- Takes the thread of a screw that holds the heel leaf of a prosthetic foot under another leaf.
- Heel leaf: carbon laminate, 6 mm thick here, with a 9 mm hole. The next hole is 25 mm away.
- Screw: M6, class 10.9, entering from above and drawn to 11 N m. Its tip ends 0.2 mm below the leaf's underside.
- Below the leaf there are 5 mm to the sole, which moves in every step: at full heel travel the leaf comes 3.4 mm nearer to it.
- Pull, preload included: about 9.2 kN in a step, 10.6 kN once.
- The leaf must be clamped, not the sleeve.
- Rain and sweat reach it.
- 4,000 a year.

The pull has to spread over laminate, so the sleeve ends in a flange of 18.5 mm. It bears on 205 mm² round the hole: 10,600 / 205 = 52 MPa. The flange is 2.4 mm thick at the middle and falls to 0.8 mm at the rim, which leaves more than half of the room below it free at rest. At full heel travel only 5 - 3.4 = 1.6 mm are left, so on a plain sole the middle of the flange would strike by 0.8 mm, and its front by almost 1 mm, as the leaf slopes more steeply than the sole. A flange of 1.6 mm would bend at (2.4 / 1.6)² = 2.25 times the stress. So I keep its thickness, and ask the sole's designer for a hollow under each sleeve, 20 mm across and 1.5 mm deep. That leaves 1.5 - 1 = 0.5 mm free where the flange comes nearest. The sole has no such hollows yet, and must get them before the sleeve is made.

The tube is 8.9 mm across, to enter the hole, and 5.7 mm long. That is 0.3 mm less than the leaf's thickness, so the screw squeezes the leaf. Outside an M6 thread the tube has 34 mm² left, and works at 10,600 / 34 = 310 MPa where it joins the flange. Annealed 420 would be close to yield there. I turn the sleeve from 420 bar, then harden and temper it.

The thread runs right through, which lets it be tapped clean. The flange is round; adhesive in the hole keeps it from turning as the screw starts.

The part in CadQuery (millimetres):

```python
"""Sleeve."""

import cadquery as cq

SCREW_D = 6
SLEEVE_FLANGE_D, SLEEVE_CROWN_D, SLEEVE_RIM, SLEEVE_FLANGE_T = 18.5, 10, 0.8, 2.4
SLEEVE_D, SLEEVE_L, SLEEVE_PLAY = 9, 5.7, 0.1


def sleeve_section():
    """Radius and height of the sleeve's outside, from its crown up; the flange bears at 0."""
    r = (SLEEVE_D - SLEEVE_PLAY) / 2
    return [(SLEEVE_CROWN_D / 2, -SLEEVE_FLANGE_T), (SLEEVE_FLANGE_D / 2, -SLEEVE_RIM), (SLEEVE_FLANGE_D / 2, 0), (r, 0), (r, SLEEVE_L - 0.4), (r - 0.4, SLEEVE_L)]


result = (
    cq.Workplane("XZ")
    .polyline([(SCREW_D / 2, -SLEEVE_FLANGE_T), *sleeve_section(), (SCREW_D / 2, SLEEVE_L)])
    .close()
    .revolve(360, (0, 0, 0), (0, 1, 0))
)
```
